- Outer ring of a tapered roller wheel bearing. It is pressed into the hub, turns with the wheel, and must lift freely off the rollers.
- Datum: the front face, at the wide end of the bore. The back face, 12.700 mm above it, seats on the hub shoulder.
- Hub: ring outside diameter 73.025 mm, +0.025/0. Hub fillet up to R1.5; shoulder open to 64 mm diameter.
- 19 rollers touch the bore on a cone of half-angle 13.1°, with its apex on the axis 146.93 mm above the datum. Contact runs from 0.8 to 10.7 mm high.
- Loads: 55 kN radial in a pothole blow, 12.1 kN of it on one roller; 8 kN thrust toward the shoulder.
- 200,000 a year, in grease at -40 to 120 °C.

Thrust seats this ring against the hub, and it has to lift off the rollers the same way, so the bore is one plain cone without ribs. It runs past the rollers' contact at both ends.

The wall grows from 2.3 mm at the front to 5.3 mm at the back. The thin end is stiff enough only with the hub behind it. Chamfers there are kept to 0.3 mm, which leaves 1.7 mm of flat face.

The outer back corner is cut back 1.5 mm across and 1.6 mm along, and rounded to R2. It clears the hub's R1.5 fillet and leads the ring in when it is pressed. The bore's back edge has a 0.6 mm chamfer.

Rolling contact calls for 100Cr6, hardened through. The ring is forged, since solid bar would be mostly chips, then turned in two chuckings and ground.

CAD program (FreeCAD, mm):

```python
"""Cup. Outer ring, standing on its narrow front face."""

import FreeCAD as App
import Part
from FreeCAD import Vector
from math import radians, sqrt, tan

INCH = 25.4
OUTSIDE = 23 / 8 * INCH + 0.012  # middle of +0.025/0
WIDTH = 21 / 32 * INCH + 0.1  # of the whole bearing, from the inner ring's back face to this ring's, middle of +0.203/0
CUP_WIDTH = INCH / 2
APEX = 151  # above the inner ring's back face, which lies CUP_Z below this ring's front face
CUP_ANGLE = 13.1  # half-angle
CUP_Z = WIDTH - CUP_WIDTH
CHAMFER = 0.6  # at the bore's back edge
CUP_FRONT_CHAMFER = 0.3
CUP_CORNER_W, CUP_CORNER_H, CUP_CORNER_R = 1.5, 1.6, 2  # leads into the hub and clears its fillet of R1.5


def radius_at(angle, z):
    """Radius of the cone of this half-angle at height z above the inner ring's back face."""
    return (APEX - z) * tan(radians(angle))


CUP_CORNER = (
    Vector(OUTSIDE / 2 - CUP_CORNER_W, 0, CUP_WIDTH),
    Vector(OUTSIDE / 2, 0, CUP_WIDTH - CUP_CORNER_H),
)

front_in, front_out = Vector(radius_at(CUP_ANGLE, CUP_Z), 0, 0), Vector(OUTSIDE / 2, 0, 0)
back_in = Vector(radius_at(CUP_ANGLE, WIDTH), 0, CUP_WIDTH)

chord = CUP_CORNER[1] - CUP_CORNER[0]
sagitta = CUP_CORNER_R - sqrt(CUP_CORNER_R**2 - (chord.Length / 2) ** 2)
outward = Vector(-chord.z, 0, chord.x).normalize()
corner_mid = (CUP_CORNER[0] + CUP_CORNER[1]) * 0.5 + outward * sagitta

corner = Part.Arc(CUP_CORNER[0], corner_mid, CUP_CORNER[1]).toShape()
sides = Part.makePolygon([CUP_CORNER[1], front_out, front_in, back_in, CUP_CORNER[0]])
profile = Part.Face(Part.Wire([corner] + sides.Edges))
cup = profile.revolve(Vector(0, 0, 0), Vector(0, 0, 1), 360)

front = min(cup.Faces, key=lambda face: face.CenterOfMass.z)
cup = cup.makeChamfer(CUP_FRONT_CHAMFER, front.Edges)
back = max(cup.Faces, key=lambda face: face.CenterOfMass.z)
bore_edge = min(back.Edges, key=lambda edge: edge.Curve.Radius)
cup = cup.makeChamfer(CHAMFER, [bore_edge])

result = cup
Part.show(result)
```
